Pin wanted for a mower's deck-lift crank, fitted from outside the frame and removable with hand tools.

All distances run inboard from the side plate's outer face. The plate is 3 mm thick with a 17 mm hole. A box rail follows from 3 to 28 mm, with 3 mm walls and holes reamed to 16 mm. The crank's hub turns on two 16 mm dry bushes and, flanges included, lies between 29 and 65 mm. It needs about 1 mm of play at each end.

The hub's load acts at 47 mm: 900 N steady, 2.7 kN in a jolt. Outside the plate, keep within 15 mm because of the track. Rain, fertiliser and mud. We need 2,000 each year.

This pin is a cantilever. From the middle of the rail's inner wall to the load is 20.5 mm, so a jolt gives 2,700 × 20.5 = 55 N m. On a 15.92 mm shank that is about 140 MPa, comfortable for C45. The 0.08 mm under nominal lets it slide through the reamed holes and run in the bushes.

A 30 mm head, 4 mm thick, covers the plate's 17 mm hole and stays well inside the track's limit. At the other end a 12 mm groove takes a standard snap-on clip. It starts 66 mm from the head, which leaves the hub its 1 mm, and it lies beyond the load, where there is no bending.

The pin is turned from bar, parted off and faced at the head. Its end is chamfered to enter the bushes, and zinc plating protects it.

The part in build123d (millimetres):

```python
"""Pivot pin."""

from build123d import *

SIDE_Y, SIDE_T = 523, 3
INNER_Y = SIDE_Y - SIDE_T
RAIL_W = 25
PIVOT_D = 16
PIVOT_HEAD_D = 30
PIVOT_HEAD_H = 4
CRANK_HUB_L = 34
PIN_D = 12
BUSH_WALL = 1
PIN_PLAY = 0.08
PIVOT_END_PLAY = 1
CLIPS = {PIVOT_D: (12, 23, 1.3), PIN_D: (9, 18.5, 1.1)}  # DIN 6799: groove, outside, thickness
CRANK_HUB_Y = INNER_Y - RAIL_W - PIVOT_END_PLAY - BUSH_WALL - CRANK_HUB_L
PIVOT_GRIP = SIDE_Y - CRANK_HUB_Y + BUSH_WALL + PIVOT_END_PLAY


def outline(corners):
    """A face through corners (x, y) or (x, y, radius)."""
    with BuildSketch() as face:
        Polygon(*[c[:2] for c in corners], align=None)
        for x, y, *radius in corners:
            if radius:
                fillet(face.vertices().sort_by_distance((x, y, 0))[0], radius[0])
    return face.sketch


LEAD_IN = 0.5


def pin_profile(d, head_d, head_h, grip):
    """A headed pin with a groove for its clip; the head stands on z = 0, the shank points to -z."""
    r, (groove, _, clip_t) = (d - PIN_PLAY) / 2, CLIPS[d]
    back, end = -grip - clip_t - 0.05, -grip - clip_t - 2.5
    return [(0, end), (r - LEAD_IN, end), (r, end + LEAD_IN), (r, back), (groove / 2, back), (groove / 2, -grip), (r, -grip), (r, 0), (head_d / 2, 0), (head_d / 2, head_h - LEAD_IN), (head_d / 2 - LEAD_IN, head_h), (0, head_h)]


profile = pin_profile(PIVOT_D, PIVOT_HEAD_D, PIVOT_HEAD_H, PIVOT_GRIP)

with BuildPart() as body:
    with BuildSketch(Plane.XZ):
        add(outline(profile))
    revolve(axis=Axis.Z)

result = body.part
```
